Please design the foot of a bench robot. Datum: bench face and upright swing axis, x forward. The bench has four M10 threads on a 160 mm square and 6 mm dowels at x 80, y ±50.

A reducer seats at height 173: body Ø90, flange Ø115, twelve M4 on Ø102. Its motor, 78 across corners, hangs down to height 10. Round it rolls a cable bundle, 21 wide and 13 high, at 71.5 mean radius, between heights 112 and 172. A turning brim passes overhead at height 164; a stretched rubber ring, its foot 2.5 high and Ø179.6 in the bore, seals against it.

At x −120 a connector box, 122 x 142, centred at height 77, takes four M4 on 88 x 104 and, on the centre line at height 130, the M4 earth screw; cables need 72 x 92. A 4 mm pin, dropped through the brim at x −104, zeroes the swing. A second M4 earth screw goes in from the right, at x 0 and height 33.

A turning steel finger, 15 thick, at radius 84.5 to 95 and down to height 163.5, must be stopped 12° either side of a line 15° left of front, at 7.5 kN. Indoors, IP40, 600 a year.

Foot, motor housing, cable channel and rear neck make one hollow body, so I cast it in A356 in sand on one core, with 5 mm main walls and 1.2° draft. Milling it from solid would waste most of the block.

A pedestal of 58 mm radius carries the reducer on a ring 14 mm deep, enough for blind M4 threads 8.5 deep. Between pedestal and barrel a channel about 26 mm wide is left for the 21 mm bundle. The barrel ends at 162, 2 mm under the brim, with a groove for the seal.

The stop is a lug that grows out of the barrel's wall to height 170 and overlaps the finger by 6.5 mm. Its flanks are milled square to the finger. The blow gives 7.5 × 88 = 660 N m, or 660 / (4 × 0.113) = 1.5 kN at each foot bolt.

A lug left as cast, with rounded corners and its back at radius 91.5, would be too weak: a flank would offer the finger 4.5 x 6.5 mm, and the blow would press it with 7500 / 29 = 260 MPa, while A356 yields near 165 MPa even when hardened to T6. So the casting is hardened to T6, before it is machined, since quenching warps it, and the lug's back is carried out to radius 92, flush with the barrel's rim. Each flank is cast with 3 mm of stock, of which the draft leaves 1.8 mm at the top, and is milled down to height 162.5, 1 mm under the finger. The flat meets the finger from radius 84.5 to 91.7; 7.2 x 6.5 mm take 7500 / 47 = 160 MPa, just under yield.

The foot is 192 square, spot-faced to 14 mm under the bolts. A Ø160 mouth below holds the core; a sheet cover closes it.

The model, in CadQuery:

```python
"""Base: A356, cast in sand, hardened to T6, then machined."""

import math
import cadquery as cq

WALL = 5
THIN_WALL = 4
DRAFT = math.tan(math.radians(1.2))
LEAD = 0.4
PITCHES = {2.5: 0.45, 3: 0.5, 4: 0.7, 5: 0.8, 6: 1, 10: 1.5, 12: 1, 20: 1, 28: 1, 30: 1}
CLEAR = {2.5: 2.9, 3: 3.4, 4: 4.5, 5: 5.5, 10: 11}
PAST = 0.3  # how far a through hole runs on
ZERO_PIN = 4
ZERO_DEPTH = 4
FOOT, FOOT_H, FOOT_R, FOOT_BOLTS, FOOT_SEAT = 192, 16, 12, 160, 14
BARREL_R, BARREL_H, EARTH_Z, EARTH_FLAT = 95, 162, 33, (30, 10)
CHANNEL_Z, PEDESTAL_R, SEAT_1, SEAT_RING = 112, 58, 173, 14  # the harness channel and the seat of reducer 1
LOOP_R = 71.5
LOOP_HOLE = 25
LOOP_ENTRY = 180
LOOP_STEP = 30
BASE_PASS_R = 72.5
STOP_AT, STOP_RADII, STOP_HALF, STOP_TOP = 15, (83.4, 92), 12, 170  # the base's lug, which the dog of axis 1 meets
STOP_STOCK, STOP_FLOOR = 3, 162.5  # on each flank of the lug, milled off down to this height
DOG_T = 15
SWING_GROOVE = (90.5, 157.5, 160)
BASE_MOUTH = 160
BASE_FLANGE = 8
BOX_BOLTS = (88, 104)
EARTH_Y = 94
EARTH_STUD = (-129, 0, 130)
SOLE_D = 177
SOLE_Z = 4.5
SOLE_PCD = 168
BOX_W = 124
BOX_H = 142
BOX_Z = 77
BOX_R = 8
BOX_FRONT = -120
BOX_PASS = (72, 92)
SKIRT_BOLT_R = 104
UNIT_BODY, UNIT_PCD = 90, 102
UNIT_BOLTS = 12
TIE_REACH = 11
RIM_R, NECK_TOP = BARREL_R - DRAFT * (BARREL_H - FOOT_H), BOX_Z + BOX_H / 2 + 1


def level(z, x=0):
    return cq.Workplane("XY", origin=(x, 0, z))


def polar(r, angle):
    return cq.Vector(r * math.cos(math.radians(angle)), r * math.sin(math.radians(angle)), 0)


def oblong(w, h, r, x=0, y=0):
    """The corner circles of a rounded rectangle."""
    return [(x + i * (w / 2 - r), y + j * (h / 2 - r), r) for i, j in ((1, -1), (1, 1), (-1, 1), (-1, -1))]


def outline(circles, z, inset=0):
    """Arcs on the circles, joined by their tangents, and moved inward by inset."""
    runs = []
    for (ax, ay, r), (bx, by, _) in zip(circles, circles[1:] + circles[:1]):
        scale = (r - inset) / math.hypot(bx - ax, by - ay)
        dx, dy = (by - ay) * scale, (ax - bx) * scale
        runs.append(((ax + dx, ay + dy), (bx + dx, by + dy)))
    wire = level(z).moveTo(*runs[0][0])
    for (_, end), (onward, _) in zip(runs, runs[1:] + runs[:1]):
        wire = wire.lineTo(*end).tangentArcPoint(onward, relative=False)
    return wire.close().val()


def drafted(circles, low, high):
    """An outline drawn from low to high, narrowing by the draft."""
    wires = [outline(circles, low), outline(circles, high, DRAFT * (high - low))]
    return cq.Workplane(obj=cq.Solid.makeLoft(wires, True))


def window(w, h, r, start, end):
    """A rounded rectangle about the middle of the connector box, from x = start to x = end."""
    return cq.Workplane().box(end - start, w, h).edges("|X").fillet(r).translate(((start + end) / 2, 0, BOX_Z))


def revolved(points):
    """A solid about z from corners (r, z) or (r, z, fillet)."""
    section = cq.Face.makeFromWires(cq.Wire.makePolygon([cq.Vector(p[0], 0, p[1]) for p in points], close=True))
    for r, z, radius in (p for p in points if len(p) == 3):
        corner = min(section.Vertices(), key=lambda v: (v.Center() - cq.Vector(r, 0, z)).Length)
        section = section.fillet2D(radius, [corner])
    return cq.Workplane(obj=cq.Solid.revolve(section, 360, cq.Vector(0, 0, 0), cq.Vector(0, 0, 1)))


def stop_lug():
    """The lug as cast, with stock on its flanks; it reaches past its back, which is trimmed round."""
    (inner, outer), r = STOP_RADII, 2
    circles = []
    for x, way in ((inner + r, -1), (outer + r, -1), (outer + r, 1), (inner + r, 1)):
        angle = STOP_AT + way * STOP_HALF
        c = polar(x, angle) + polar(-way * (r + DOG_T / 2 - STOP_STOCK), angle + 90)
        circles.append((c.x, c.y, r))
    return circles


def base_outside():
    rise = BARREL_H - CHANNEL_Z
    body = (
        revolved([(0, 1), (BARREL_R + 8, 1), (BARREL_R + 8, FOOT_H - 0.5), (BARREL_R, FOOT_H, 4), (RIM_R, BARREL_H, 1), (RIM_R - WALL, BARREL_H, 1),
                  (RIM_R - WALL - 1.3 * DRAFT * rise, CHANNEL_Z, 3), (PEDESTAL_R + 1.5 * DRAFT * rise, CHANNEL_Z, 3), (PEDESTAL_R, SEAT_1), (0, SEAT_1)])
        .union(drafted(oblong(FOOT + 20, FOOT + 20, FOOT_R), 0, FOOT_H))
        .intersect(drafted(oblong(FOOT, FOOT, FOOT_R), 0, SEAT_1 + 1))
    )
    # the neck that carries the connector box
    neck = (
        drafted(oblong(70, BOX_W + 8, 5, BOX_FRONT + 31), 0, NECK_TOP)
        .cut(cq.Workplane().box(20, 2 * BOX_W, 4 * BOX_H).translate((BOX_FRONT - 10, 0, 0)))
        .edges("|X").edges(">Z").fillet(1.5)
        .cut(level(FOOT_H).circle(RIM_R - 1.5).extrude(BARREL_H))
    )
    # the stop lug, its flanks milled square to the finger
    lug = drafted(stop_lug(), CHANNEL_Z - 1, STOP_TOP).intersect(level(FOOT_H).circle(STOP_RADII[1]).extrude(BARREL_H))
    mill = level(STOP_FLOOR, STOP_RADII[1]).rect(30, DOG_T).extrude(STOP_TOP + 1 - STOP_FLOOR).edges("|Z").fillet(2)
    for way in (1, -1):
        lug = lug.cut(mill.rotate((0, 0, 0), (0, 0, 1), STOP_AT + way * STOP_HALF))
    return body.union(neck).union(lug)


def base_room():
    ceiling, wall_r = CHANNEL_Z - WALL, BARREL_R - WALL
    return (
        drafted(oblong(70, BOX_W - 2, 4, BOX_FRONT + BASE_FLANGE + 35), 10, BOX_Z + BOX_H / 2 - THIN_WALL)
        .union(window(BOX_W - 12, BOX_H - 14, 4, BOX_FRONT + BASE_FLANGE, BOX_FRONT + 20))
        .cut(level(ceiling).circle(wall_r + 2.5).extrude(BARREL_H))
        .cut(level(NECK_TOP, -SKIRT_BOLT_R).circle(1.5 * ZERO_PIN).extrude(-2 * ZERO_DEPTH))
        .union(revolved([(0, 0), (BASE_MOUTH / 2, 0), (BASE_MOUTH / 2, 10), (wall_r, 10, 4), (wall_r - DRAFT * ceiling, ceiling, 3), (PEDESTAL_R - THIN_WALL, ceiling, 3),
                         (PEDESTAL_R - WALL, SEAT_1 - SEAT_RING, 3), (0, SEAT_1 - SEAT_RING)]))
        .union(window(*BOX_PASS, BOX_R, BOX_FRONT, BOX_FRONT + BASE_FLANGE))
    )


earth_face = cq.Workplane("XZ", origin=(0, -EARTH_Y, EARTH_Z))
base = (
    base_outside()
    .cut(base_room())
    .copyWorkplane(earth_face).rect(*EARTH_FLAT).cutBlind(WALL)
    .cut(level(SWING_GROOVE[1]).circle(BARREL_R).circle(SWING_GROOVE[0]).extrude(SWING_GROOVE[2] - SWING_GROOVE[1]))
)

# foot seats, bolts and dowels
base = (
    base
    .copyWorkplane(level(FOOT_SEAT)).rarray(FOOT_BOLTS, FOOT_BOLTS, 2, 2).circle(23 / 2).cutBlind(3)
    .copyWorkplane(level(0)).rarray(FOOT_BOLTS, FOOT_BOLTS, 2, 2).circle(CLEAR[10] / 2).cutBlind(FOOT_SEAT + PAST)
    .copyWorkplane(level(0)).pushPoints([(FOOT_BOLTS / 2, 50), (FOOT_BOLTS / 2, -50)]).circle(6 / 2).cutBlind(8)
)

# cover recess and screws
base = (
    base
    .copyWorkplane(level(0)).circle((SOLE_D + 1) / 2).cutBlind(SOLE_Z)
    .copyWorkplane(level(SOLE_Z)).polarArray(SOLE_PCD / 2, 45, 360, 4).circle(3 / 2).cutBlind(6 + PAST)
)

# reducer seat and screws
seat_r, seat_floor = UNIT_BODY / 2, SEAT_1 - SEAT_RING - PAST
base = (
    base
    .cut(revolved([(0, SEAT_1), (seat_r + LEAD, SEAT_1), (seat_r, SEAT_1 - LEAD), (seat_r, seat_floor), (0, seat_floor)]))
    .copyWorkplane(level(SEAT_1)).polarArray(UNIT_PCD / 2, 0, 360, UNIT_BOLTS).hole(4, 8.5)
    .copyWorkplane(level(SEAT_1)).polarArray(UNIT_PCD / 2, 0, 360, UNIT_BOLTS).hole(4 - PITCHES[4], 8.5 + 2.5 * PITCHES[4])
)

# harness pass: two overlapping holes that let the harness out of its loop, and the screw of the tie next to it
tie_angle = LOOP_ENTRY - 1.5 * LOOP_STEP
base = (
    base
    .copyWorkplane(level(CHANNEL_Z + 3)).pushPoints([polar(BASE_PASS_R, LOOP_ENTRY + a) for a in (2, -5)]).hole(LOOP_HOLE, WALL + 3 + PAST)
    .copyWorkplane(level(CHANNEL_Z)).pushPoints([polar(LOOP_R, tie_angle) + polar(TIE_REACH, tie_angle - 90)]).hole(3, WALL + PAST)
)

# zeroing hole, box screws, earth stud and earth screw
base = (
    base
    .copyWorkplane(level(NECK_TOP, -SKIRT_BOLT_R)).hole(ZERO_PIN, ZERO_DEPTH)
    .copyWorkplane(cq.Workplane("ZY", origin=(BOX_FRONT, 0, BOX_Z))).rarray(BOX_BOLTS[1], BOX_BOLTS[0], 2, 2).hole(4, BASE_FLANGE + PAST)
    .copyWorkplane(cq.Workplane("ZY", origin=(BOX_FRONT, *EARTH_STUD[1:]))).hole(4, BASE_FLANGE + PAST)
    .copyWorkplane(earth_face).hole(4, WALL + 1 + PAST)
)

result = base
```
